Please design the crank that moves one side of a six-legged toy. There are two in a robot, 100,000 a year.

It pushes by hand onto a cross-shaped axle, 5.6 mm across with 1.9 mm ribs. The axle's forked end has barbs 6.4 mm across that must spring out behind a step, and it ends 0.6 mm inside our outer face. At 10 mm radius a leg hangs on a snap pin: 6.8 mm shank, a 7.6 mm collar in our outer face, and 7.65 mm lips that open in a mouth 1 mm deep at the inner one.

Measured from the robot's middle, a fixed rod ends at 34.9 mm and the leg sweeps past at 45.1. Posts in our layer stay 34 mm or more from the axle.

Worst torque is 62 mN m at stall. In other models the piece also has to run as a module 1 gear with its twin, at 40 mm centres.

Twins at 40 mm centres in module 1 mean 40 teeth each. The gear's disc, 41.8 mm over the tips, then has plenty of room for a crank pin at 10 mm. Stall puts 62 / 10 = 6.2 N on that pin.

It is moulded in acetal, which suits dry teeth, and is 9.8 mm thick, 0.2 mm clear of the rod and of the leg. The teeth fall away toward both faces.

The cross socket has 0.1 mm of play. A relief 1.5 mm deep at each face gives the barbs their step, so either face can go outward. Two pin holes, 7 mm with 7.85 mm mouths, lie opposite each other, and two small hollow studs stand between them.

Inside the rim only a 1.6 mm web joins hub, pin barrels and studs, which saves acetal. The sections aren't even, though: under the teeth the rim is 18.3 - 14 = 4.3 mm thick at mid-height, and it fills through that web, so it may sink or hold small voids. A tooth carries only 62 / 20 = 3.1 N at stall, which such a rim bears, but first shots must show that twins still run freely. The leg passes too close for a gate stub on the face, so the hub has a notch 0.5 mm deep for it.

CAD program (build123d, mm):

```python
"""Crank gear. z = 0 is the middle of its thickness, 40 mm from the robot's middle; +z, the side with the gate's notch, faces outward."""

import cmath
import math
from build123d import *

PITCH = 10
GAP = 0.2  # between neighbouring layers
ROD = PITCH - GAP
DRAFT = 0.6
CORE_DRAFT = 1.5
BORE = 7
MOUTH, MOUTH_DEPTH = 7.85, 1  # leaves a wall of 0.9 in the pin barrels
SOCKET_DEPTH = 4.9
LAND = 2.9  # the plain part of a hole, back from the depth that a peg reaches
TAPER = math.tan(math.radians(CORE_DRAFT))  # of the rest of a hole
GATE_STUB = 0.5  # the most that a mould's gate leaves; where something runs past, a flat, a notch or end room takes it
CROSS, CROSS_RIB, CROSS_PLAY = 5.6, 1.9, 0.1  # cross axle
AXLE_RELIEF = (6.5, 1.5)
THROW = PITCH
CRANK_TEETH, CRANK_MODULE = 40, 1
CRANK_RIM, CRANK_FACE, CRANK_LAND, CRANK_ROOT = 14, 16, 4, 18.3
CRANK_WEB, CRANK_HUB = 1.6, 8.2
STUD, STUD_BORE, STUD_AT = 5, 3, 9
PLAY = 0.1
BACKLASH = 0.08


def pad(x0, x1, y0, y1, corner=0):
    with BuildSketch() as outline:
        with Locations(((x0 + x1) / 2, (y0 + y1) / 2)):
            if corner:
                RectangleRounded(abs(x1 - x0), abs(y1 - y0), corner)
            else:
                Rectangle(abs(x1 - x0), abs(y1 - y0))
    return outline.sketch


def disc(x, y, diameter):
    with BuildSketch() as outline:
        with Locations((x, y)):
            Circle(diameter / 2)
    return outline.sketch


def drawn(outline, z0, z1, angle=DRAFT):
    """An outline drawn from z0 to z1, narrowing by the mould's draft."""
    way, prisms = (0, 0, math.copysign(1, z1 - z0)), []
    for face in outline.faces():
        with BuildPart() as prism:
            extrude(face.moved(Pos(Z=z0)), amount=abs(z1 - z0), dir=way)
            if angle:
                draft(prism.faces() - prism.faces().filter_by(Axis.Z), Plane((0, 0, z0), z_dir=way), angle)
        prisms += prism.solids()
    return Part(prisms)


def turned(profile):
    """A body of revolution about z from its corners (radius, z)."""
    with BuildPart() as body:
        with BuildSketch(Plane.XZ):
            Polygon(*dict.fromkeys(profile), align=None)
        revolve(axis=Axis.Z)
    return body.part


def bore_profile(depth, reach=SOCKET_DEPTH):
    """A hole from its floor up to its mouth: a plain land for a peg that reaches this deep, and a drafted entry."""
    r, land = BORE / 2, min(reach - LAND, depth - 1)
    entry = max(PLAY, (land - MOUTH_DEPTH) * TAPER)
    return [(0, -depth), (r - max(depth - reach, 0) * TAPER, -depth), (r, -min(depth, reach)), (r, -land), (r + entry, -MOUTH_DEPTH)]


def hole_profile(depth, flare=MOUTH_DEPTH * TAPER):
    """The system's hole under z = 0, with its wider mouth."""
    return [*bore_profile(depth), (MOUTH / 2 - flare, -MOUTH_DEPTH), (MOUTH / 2, 0)]


def socket(depth=SOCKET_DEPTH, **form):
    """Sinks that hole at the current locations."""
    add(turned([*hole_profile(depth, **form), (MOUTH / 2, PLAY), (0, PLAY)]), mode=Mode.SUBTRACT)


def cross(across, rib):
    with BuildSketch() as outline:
        Rectangle(across + 1, rib)
        Rectangle(rib, across + 1)
        Circle(across / 2, mode=Mode.INTERSECT)
    return outline.sketch


def cross_socket():
    return cross(CROSS + CROSS_PLAY, CROSS_RIB + CROSS_PLAY)


def teeth(count, module, shift=0.0, addendum=1.0, root=None):
    """The outline of a spur gear with 20 degree involute teeth, one of them on +x."""
    pressure, pitch = math.radians(20), module * count / 2
    base, tip = pitch * math.cos(pressure), pitch + module * (addendum + shift)
    root = root or pitch - module * (1.25 - shift)
    half = (module * (math.pi / 2 + 2 * shift * math.tan(pressure)) - BACKLASH / 2) / (2 * pitch)

    def flank(radius, tooth, side):
        roll = math.acos(min(base / radius, 1))
        point = cmath.rect(radius, 2 * math.pi * tooth / count + side * (half + math.tan(pressure) - pressure - math.tan(roll) + roll))
        return point.real, point.imag

    foot = max(base, root)
    rise = (foot, (foot + tip) / 2, tip)
    edges = []
    for k in range(count):
        up, down = [flank(r, k, -1) for r in rise], [flank(r, k, 1) for r in reversed(rise)]
        edges += [Edge.make_three_point_arc(*up), Edge.make_line(up[-1], down[0]), Edge.make_three_point_arc(*down)]
        gap = [down[-1], *([flank(root, k, 1), flank(root, k + 1, -1)] if root < foot else []), flank(foot, k + 1, -1)]
        edges += [Edge.make_line(a, b) for a, b in zip(gap, gap[1:])]
    return Face(Wire(edges))


face, tip = ROD / 2, CRANK_MODULE * (CRANK_TEETH + 2) / 2
with BuildPart() as recess:
    add(drawn(disc(0, 0, 2 * CRANK_RIM), face, CRANK_WEB / 2))
    for x, y, d in ((0, 0, CRANK_HUB), (THROW, 0, ROD), (-THROW, 0, ROD), (0, STUD_AT, STUD), (0, -STUD_AT, STUD)):
        add(drawn(disc(x, y, d), 0, face), mode=Mode.SUBTRACT)
with BuildPart() as part:
    extrude(teeth(CRANK_TEETH, CRANK_MODULE, root=CRANK_FACE - 0.5), amount=face, both=True)
    add(turned([(0, -face), (CRANK_FACE + 1, -face), (tip - PLAY, -CRANK_LAND / 2), (tip - PLAY, CRANK_LAND / 2), (CRANK_FACE + 1, face), (0, face)]), mode=Mode.INTERSECT)
    add(turned([(0, -face), (CRANK_FACE, -face), (CRANK_ROOT, -CRANK_LAND / 4), (CRANK_ROOT, CRANK_LAND / 4), (CRANK_FACE, face), (0, face)]))
    add([recess.part, recess.part.mirror(Plane.XY)], mode=Mode.SUBTRACT)
    with Locations(*(Plane((x, 0, way * face), z_dir=(0, 0, way)) for x in (-THROW, THROW) for way in (1, -1))):
        socket(face)
    with Locations((0, STUD_AT), (0, -STUD_AT)):
        Hole(STUD_BORE / 2)
    extrude(cross_socket(), amount=face, both=True, mode=Mode.SUBTRACT)
    for way in (1, -1):
        add(drawn(cross(AXLE_RELIEF[0], CROSS_RIB + CROSS_PLAY + GAP), way * face, way * (face - AXLE_RELIEF[1]), 0), mode=Mode.SUBTRACT)
    arm, hub = (CROSS_RIB + CROSS_PLAY + GAP) / 2, CRANK_HUB / 2
    add(drawn(pad(arm, hub, arm, hub), face, face - GATE_STUB, 0), mode=Mode.SUBTRACT)

result = part.part
```
